Three motors at the rear of a robot's forearm drive three shafts that run one inside the other. This case encloses their gears and carries the motors. Seen from behind: x to the right and y up from the shafts' axis; depth is rearward from the forearm's flat end.

- Motors, 42 kg each, at (340, −60), (95, −165) and (−95, −165), faces at depth 240. Pilot ⌀114.3, four M12 on a 200 circle, and an O-ring in the motor's face between pilot and screws.
- Wheels on the axis: ⌀400 to depth 90, then ⌀312 to depth 209.
- Last wheel's bearing: outside ⌀95, depth 211 to 229. It slides in and needs 0.3 end play.
- Idler ⌀120 at (250, −32), depth 56 to 206; its pin ends in a ⌀45 spigot to depth 230, to be supported.
- Neighbours: a plate 265 below the axis, a wall 260 to the left.
- Grease inside, splashes outside. 40 a year.

Motor positions set the gear mesh, so all three pilots, the bearing seat and the idler's bore belong in one rigid piece. Its stepped shape, with rooms of several depths, is a cored sand casting in ductile iron.

The inside follows the gears: ⌀424 round the large wheel, ⌀326 round the smaller ones and ⌀128 round the idler. The motor pads are milled to one plane at depth 240.

The end bearing slides into a ⌀95.02 seat whose floor leaves the 0.3 mm of play. A boss behind the idler takes the pin's ⌀45 spigot, so the pin is held at both ends. That pin and a 10 mm dowel locate the case.

Seven M12 screws run through solid columns to the forearm. A groove 5 wide and 3.2 deep round the openings squeezes a 4 mm cord by a fifth. Two M12 ports serve for grease.

Three of the twelve motor screw holes, at (24, −94), (−24, −94) and (290, 27), break into the gear rooms: they are drilled 25.75 deep, and the wall there is 25. They lie outside the motors' O-rings, so grease would creep out along dry threads. The drawing therefore calls for a medium-strength thread sealant on these three screws. It goes on clean threads, and afresh whenever a motor has been off.

CAD program (FreeCAD, mm):

```python
"""Wrist gear case.

Here x points forward, y to the left and z up. The shafts' axis lies at z = 350, the forearm's flat end at x = -470.
The frame AXIS_BACK has the brief's x and y; its z is the brief's depth + 470.
"""

import math
import FreeCAD as App
import Part
from FreeCAD import Vector

Z = Vector(0, 0, 1)
PITCH, CLEARANCE, HEAD_BORE = 1.75, 13.5, 20  # M12
STOCK = 4  # on the faces of castings that are machined
LEAD_IN = 1
FIT = 0.01


def polar(radius, angle):
    return radius * math.cos(math.radians(angle)), radius * math.sin(math.radians(angle))


ELBOW_OFFSET = 350
AXIS_BACK = App.Placement(Vector(0, 0, ELBOW_OFFSET), App.Rotation(Vector(0, -1, 0), Vector(0, 0, 1), Vector(-1, 0, 0), "ZXY"))
MOTOR_PILOT = 114.3
MOTOR_FLANGE = 18
MOTOR_BOLT_LENGTH = 35
MODULE = 4
PINION_TEETH = 19
WHEEL_TEETH = 76
J4_TEETH = 98
IDLER_TEETH = 28
MOTOR_RADIUS = MODULE * (PINION_TEETH + WHEEL_TEETH) / 2
BEARINGS = {"6012": (60, 95, 18)}
FOREARM_REAR = -470
J4_MOTOR_RADIUS, J4_MOTOR_ANGLE, J5_MOTOR_ANGLE, J6_MOTOR_ANGLE, MOTOR_PAD = 345, -10, -60, -120, 710
IDLER_RADIUS, IDLER_SPAN = MODULE * (J4_TEETH + IDLER_TEETH) / 2, MODULE * (IDLER_TEETH + PINION_TEETH) / 2
IDLER_ANGLE = J4_MOTOR_ANGLE + math.degrees(math.acos((IDLER_RADIUS ** 2 + J4_MOTOR_RADIUS ** 2 - IDLER_SPAN ** 2) / (2 * IDLER_RADIUS * J4_MOTOR_RADIUS)))
IDLER_XY, IDLER_ROOM, IDLER_LOBE, SPARE_LOBE, LOBE_BRIDGE = polar(IDLER_RADIUS, IDLER_ANGLE), 64, 80, (300, 160), (270, 30)
WRIST_MOTOR_XY = {"J4": polar(J4_MOTOR_RADIUS, J4_MOTOR_ANGLE), "J5": polar(MOTOR_RADIUS, J5_MOTOR_ANGLE), "J6": polar(MOTOR_RADIUS, J6_MOTOR_ANGLE)}
WRIST_MOTOR_TURNS = {"J4": -195, "J5": 180, "J6": 180}
GEAR_CASE_STEP, GEAR_CASE_LOBES, GEAR_CASE_FLOOR = 610, 560, 685
IDLER_Z, IDLER_LENGTH, IDLER_PIN_END, IDLER_SPIGOT = 526, 150, 700, 45
END_BEARING_Z = 681
END_PLAY = 0.3
END_BEARING_FLOOR, IDLER_BOSS_Z = END_BEARING_Z + BEARINGS["6012"][2] + END_PLAY, IDLER_Z + IDLER_LENGTH + END_PLAY
GEAR_CASE_MOUTH, GEAR_CASE_CORD = 212, 4
GEAR_CASE_DOWEL = (-170, -195)  # the idler's pin is the second
GEAR_CASE_BOLTS = [(-212, -130), (-219, 75), (-160, 180), (-50, 245), (70, 240), (135, 195), (220, -190)]


def outline(points):
    """A closed wire through the points; a third number rounds that corner."""
    corners, edges = [], []
    for before, here, after in zip(points[-1:] + points[:-1], points, points[1:] + points[:1]):
        p = Vector(*here[:2])
        if len(here) == 2:
            corners.append([p])
            continue
        a, b = (Vector(*before[:2]) - p).normalize(), (Vector(*after[:2]) - p).normalize()
        half, radius = a.getAngle(b) / 2, here[2]
        run = radius / math.tan(half)
        corners.append([p + a * run, p + (a + b).normalize() * (radius / math.sin(half) - radius), p + b * run])
    for corner, following in zip(corners, corners[1:] + corners[:1]):
        if len(corner) == 3:
            edges.append(Part.Arc(*corner).toShape())
        edges.append(Part.LineSegment(corner[-1], following[0]).toShape())
    return Part.Wire(edges)


def box(xs, ys, corner):
    return [(xs[i], ys[j], corner) for i, j in ((0, 0), (1, 0), (1, 1), (0, 1))]


def slab(shape, at, z0, z1):
    """A cylinder from a radius, or a prism from the corners of an outline."""
    if isinstance(shape, list):
        solid = Part.Face(outline(shape)).extrude(Vector(0, 0, z1 - z0))
    else:
        solid = Part.makeCylinder(shape, z1 - z0)
    return solid.translated(Vector(at[0], at[1], z0))


def round_body(profile):
    """Revolves a profile (radius, z) about z."""
    face = Part.Face(outline(profile)).rotated(Vector(0, 0, 0), Vector(1, 0, 0), 90)
    return face.revolve(Vector(0, 0, 0), Z, 360)


def lobed(grow):
    """The outline round the mouth and the idler's room, with rounded necks."""
    mouth, room, neck = GEAR_CASE_MOUTH + 6, IDLER_ROOM + 6, 15
    idler = Vector(*IDLER_XY)
    swing = math.degrees(math.acos(((mouth + neck) ** 2 + IDLER_RADIUS ** 2 - (room + neck) ** 2) / (2 * (mouth + neck) * IDLER_RADIUS)))
    necks = []
    for side in (1, -1):
        centre = Vector(*polar(mouth + neck, IDLER_ANGLE + side * swing))
        a, b = (Vector(0, 0, 0) - centre).normalize(), (idler - centre).normalize()
        necks.append([centre + v * (neck - grow) for v in (a, (a + b).normalize(), b)])
    left, right = necks
    return Part.Wire([
        Part.Arc(*left).toShape(),
        Part.Arc(left[2], idler + Vector(*polar(room + grow, IDLER_ANGLE)), right[2]).toShape(),
        Part.Arc(right[2], right[1], right[0]).toShape(),
        Part.Arc(right[0], Vector(*polar(mouth + grow, IDLER_ANGLE + 180)), left[0]).toShape()])


def hole_body(d, depth, thread=0, sunk=0, bore=0, reamed=False):
    """A hole that runs down from z = 0. With thread: tapped so deep. With sunk: a counterbore rises so far above."""
    r, full = (d - PITCH if thread else d - 0.5 * reamed) / 2, depth if reamed else thread
    mouth = [(0, sunk + 1), (bore / 2, sunk + 1), (bore / 2, 0), (r, 0)] if sunk else [(0, 0.5), (d / 2, 0.5)]
    wall = [(d / 2, -full), (r, -full)] if full else []
    return round_body([*dict.fromkeys([*mouth, *wall, (r, -depth)]), (0, -depth - 0.6 * r)])


def port(wall):
    """The M12 thread of a grease plug, through a wall."""
    return hole_body(12, wall + 6, min(wall, 16) + 2)


def gear_case_casting():
    face, pad, centre, motor_a = -FOREARM_REAR - STOCK, MOTOR_PAD + STOCK, (0, 0), WRIST_MOTOR_XY["J4"]
    body = slab([(-238, -250, 110), (262, -250, 70), (262, 278, 150), (-238, 278, 190)], centre, face, GEAR_CASE_STEP)
    lobes = [slab(IDLER_LOBE, IDLER_XY, face, pad),
             slab(102, LOBE_BRIDGE, GEAR_CASE_LOBES, pad),
             slab(185, centre, GEAR_CASE_STEP - 1, pad),
             slab(box((-192, 192), (-260, -60), 30), centre, GEAR_CASE_LOBES, pad)]
    for x, y in (motor_a, SPARE_LOBE):
        lobe = round_body([(0, GEAR_CASE_LOBES), (100, GEAR_CASE_LOBES, 15), (104, GEAR_CASE_STEP + 10), (122, GEAR_CASE_STEP + 18, 6), (125, pad), (0, pad)])
        # the seam lies inside the bridge
        seam = math.degrees(math.atan2(LOBE_BRIDGE[1] - y, LOBE_BRIDGE[0] - x))
        lobes.append(lobe.rotated(Vector(0, 0, 0), Z, seam).translated(Vector(x, y, 0)))
    for lobe in lobes:
        body = body.fuse(lobe).removeSplitter()

    body = body.cut(slab([(-202, -214, 74), (226, -214, 34), (226, 242, 114), (-202, 242, 154)], centre, face + 24, GEAR_CASE_STEP - 28))
    body = body.cut(slab(box((-50, 50), (-222, -150), 15), centre, GEAR_CASE_LOBES, GEAR_CASE_FLOOR - 10))
    body = body.multiFuse([slab(21, xy, face, GEAR_CASE_STEP - 1) for xy in GEAR_CASE_BOLTS]).removeSplitter()

    rooms = [slab(GEAR_CASE_MOUTH, centre, face - 1, GEAR_CASE_STEP - 28),
             slab(163, centre, face, GEAR_CASE_FLOOR),
             slab(IDLER_ROOM, IDLER_XY, face - 1, GEAR_CASE_FLOOR)]
    rooms += [slab(78, lobe, GEAR_CASE_LOBES + 28, GEAR_CASE_FLOOR) for lobe in (motor_a, LOBE_BRIDGE, SPARE_LOBE)]
    rooms += [slab(53, xy, GEAR_CASE_STEP - 20, MOTOR_PAD + 10) for xy in WRIST_MOTOR_XY.values()]
    for room in rooms:
        body = body.cut(room)
    return body.fuse(slab(31, IDLER_XY, IDLER_BOSS_Z - STOCK, GEAR_CASE_FLOOR + 1)).removeSplitter()


def gear_case_cuts():
    rear = -FOREARM_REAR
    cuts = [Part.makeBox(583, 543, STOCK + 0.5, Vector(-245, -258, rear - STOCK - 0.5))]

    # groove for the sealing cord
    width, depth = 5, 0.8 * GEAR_CASE_CORD
    outer, inner = [Part.Face(lobed(grow)).extrude(Vector(0, 0, depth + 0.5)) for grow in (width / 2, -width / 2)]
    cuts.append(outer.cut(inner).translated(Vector(0, 0, rear - 0.5)))

    cuts.append(Part.makeBox(672, 557, STOCK + 0.5, Vector(-200, -265, MOTOR_PAD)))

    # seats of the motors' pilots
    pilot = MOTOR_PILOT / 2 + 0.02
    for x, y in WRIST_MOTOR_XY.values():
        seat = round_body([(53, MOTOR_PAD - 10), (pilot, MOTOR_PAD - 10), (pilot, MOTOR_PAD - LEAD_IN),
                           (pilot + LEAD_IN + 0.5, MOTOR_PAD + 0.5), (53, MOTOR_PAD + 0.5)])
        cuts.append(seat.translated(Vector(x, y, 0)))

    # the idler's boss and the bore for its pin
    cuts.append(slab(34, IDLER_XY, IDLER_BOSS_Z - STOCK - 0.5, IDLER_BOSS_Z))
    cuts.append(slab(IDLER_SPIGOT / 2, IDLER_XY, IDLER_BOSS_Z - 0.5, IDLER_PIN_END + 0.5))

    # seat of the end bearing
    bearing = BEARINGS["6012"][1] / 2 + FIT
    cuts.append(round_body([(0, END_BEARING_FLOOR), (bearing, END_BEARING_FLOOR), (bearing, GEAR_CASE_FLOOR + LEAD_IN),
                            (bearing + LEAD_IN + 0.5, GEAR_CASE_FLOOR - 0.5), (0, GEAR_CASE_FLOOR - 0.5)]))
    cuts.append(slab(41, (0, 0), END_BEARING_FLOOR - 0.5, END_BEARING_FLOOR + 2))
    return cuts


def gear_case_holes():
    head = GEAR_CASE_STEP - 14
    holes = [hole_body(CLEARANCE, head + FOREARM_REAR + 1, sunk=14, bore=HEAD_BORE).translated(Vector(x, y, head)) for x, y in GEAR_CASE_BOLTS]

    # The motors' screw holes at (24, -94), (-24, -94) and (290, 27) open into the gear rooms; their screws take thread sealant
    thread = MOTOR_BOLT_LENGTH - MOTOR_FLANGE + 2 * PITCH
    for j, (x, y) in WRIST_MOTOR_XY.items():
        for angle in (45, 135, 225, 315):
            dx, dy = polar(100, angle + WRIST_MOTOR_TURNS[j])
            holes.append(hole_body(12, thread + 3 * PITCH, thread).translated(Vector(x + dx, y + dy, MOTOR_PAD)))

    holes.append(port(32).translated(Vector(*SPARE_LOBE, MOTOR_PAD)))
    holes.append(port(32).rotated(Vector(0, 0, 0), Vector(0, 1, 0), 90).translated(Vector(262, -145, 515)))

    dowel = hole_body(10, 24 / 2 + 3, reamed=True).rotated(Vector(0, 0, 0), Vector(1, 0, 0), 180)
    holes.append(dowel.translated(Vector(*GEAR_CASE_DOWEL, -FOREARM_REAR)))
    return holes


part = gear_case_casting()
for cut in gear_case_cuts() + gear_case_holes():
    part = part.cut(cut)

result = part.removeSplitter().transformed(AXIS_BACK.toMatrix())
Part.show(result)
```
